At the head of a toy gantry's mast, a chain lies over a toothed wheel that must not turn. A pair of frames, one on each side of the wheel, holds it and ties it to the two mast rods.

From the wheel's axle as datum, with z up:
- Axle: a 4.8 mm cross axle, square to the frame, to be held against turning.
- Pins of 4.9 mm at x = ±8 on the same level, for beams before the front frame.
- Pins at x = ±8, z = -32, for the rods' sockets, and one at x = 0, z = -32, for a lead clip on the rear frame.
- Each frame fills an 8 mm layer.
- The chain pulls down with up to 4 N on one side of the wheel, 12.4 mm from the axle's middle, shared by the two.

10,000 a year; built and stripped often.

The pins lie in two rows 32 mm apart, so two short bars and one column between them are enough. The frame is 23.4 x 39.4 mm, 7.8 mm thick, in injection-moulded ABS.

The upper bar has a cross-shaped socket in its middle, which keeps the axle and with it the wheel from turning. The socket grips over its middle 2.8 mm and is drafted toward both faces, so that the mould's halves can form it. Plain holes beside it and in the lower bar take the pins, with counterbores for their collars.

A solid plate would be heavier and would shut off the column. Left open at both sides, it can have three pin holes across it, cored from left and right. They are free here. Even beside such a hole two walls of about 1.4 x 7.4 mm remain. The direct load of 2 N a frame is only 0.1 MPa there. As the wheel can't turn, the pull at its rim also bends the column, with 2 x 12.4 = 25 N mm; on a section modulus of 21 mm³, less the counterbores, that is 1.2 MPa. Together 1.3 MPa is still little for ABS, which bears some 40.

The part in CadQuery (millimetres):

```python
"""H frame, flat in the xy plane with y up (the brief's z). The origin is the lower left pin hole; the axle's socket is at x = 8, y = 32."""

import math
import cadquery as cq

PITCH, HALF = 8.0, 4.0
CLUTCH = 0.04  # interference of studs, friction pins and cross sockets: 0.8 % of strain, from moulds held to 0.01
HOLE_D = 4.9
SEAT_D, SEAT_AT = 6.2, 3.1  # counterbore, and its floor from the middle of the beam
BEAM_W = 7.4
BEAM_T = 7.8
AXLE_D, AXLE_ARM = 4.7, 1.8  # the 4.8 cross axle, less its running clearance
DRAFT = 0.7


def cross(arm, across, start, length, taper=0):
    plane = cq.Workplane("XY", origin=(0, 0, start))
    return (
        plane.rect(across + 1, arm).extrude(length, taper=taper)
        .union(plane.rect(arm, across + 1).extrude(length, taper=taper))
        .intersect(plane.circle(across / 2).extrude(length, taper=taper))
    )


def pin_hole(cored):
    """The room of a pin hole with its counterbores; along z, where the mould's halves core it, it is drafted from its middle."""
    slope = math.tan(math.radians(DRAFT)) if cored else 0
    r, seat = HOLE_D / 2, SEAT_D / 2
    half = [(r + SEAT_AT * slope, SEAT_AT), (seat, SEAT_AT), (seat + 0.02, HALF)]
    waist = [(r, 0)] if cored else []
    points = [(0, -HALF), *[(x, -z) for x, z in reversed(half)], *waist, *half, (0, HALF)]
    return cq.Workplane("XZ").polyline(points).close().revolve(360, (0, 0), (0, 1))


def cored_socket():
    """A cross socket along z that grips over its middle and is drafted toward both mouths."""
    arm, across = AXLE_ARM - CLUTCH, AXLE_D - CLUTCH
    mouth = cross(arm, across, 1.4, HALF - 1.4, taper=-DRAFT)
    return cross(arm, across, -1.4, 2.8).union(mouth).union(mouth.mirror("XY"))


def core_out():
    """The waisted pocket between two holes of a beam."""
    return (
        cq.Workplane("XY", origin=(0, 0, 1))
        .rect(3.6, BEAM_W - 2.2)
        .extrude(SEAT_AT - 1)
        .cut(
            cq.Workplane("XY")
            .pushPoints([(-PITCH / 2, 0), (PITCH / 2, 0)])
            .circle(HOLE_D / 2 + 0.95)
            .extrude(HALF)
        )
        .union(
            cq.Workplane("XY", origin=(0, 0, SEAT_AT))
            .rect(6, BEAM_W - 2.2)
            .extrude(1, taper=-2)
        )
    )


thick = BEAM_T
wide = BEAM_W

part = (
    cq.Workplane("XY")
    .pushPoints([(PITCH, 0), (PITCH, 4 * PITCH)])
    .slot2D(2 * PITCH + wide, wide)
    .extrude(thick / 2, taper=DRAFT)
    .union(
        cq.Workplane("XY")
        .center(PITCH, 2 * PITCH)
        .rect(wide, 4 * PITCH)
        .extrude(thick / 2, taper=DRAFT)
    )
    .mirror("XY", union=True)
)

hole = pin_hole(cored=True)
for i, j in [(0, 0), (1, 0), (2, 0), (0, 4), (2, 4)]:
    part = part.cut(hole.translate((i * PITCH, j * PITCH, 0)))

side_hole = pin_hole(cored=False).rotate((0, 0, 0), (0, 1, 0), 90)
for j in (1, 2, 3):
    part = part.cut(side_hole.translate((PITCH, j * PITCH, 0)))

part = part.cut(cored_socket().translate((PITCH, 4 * PITCH, 0)))

pocket = core_out()
for x in (PITCH / 2, 3 * PITCH / 2):
    part = part.cut(pocket.translate((x, 0, 0)))
    part = part.cut(pocket.mirror("XY").translate((x, 0, 0)))

result = part
```
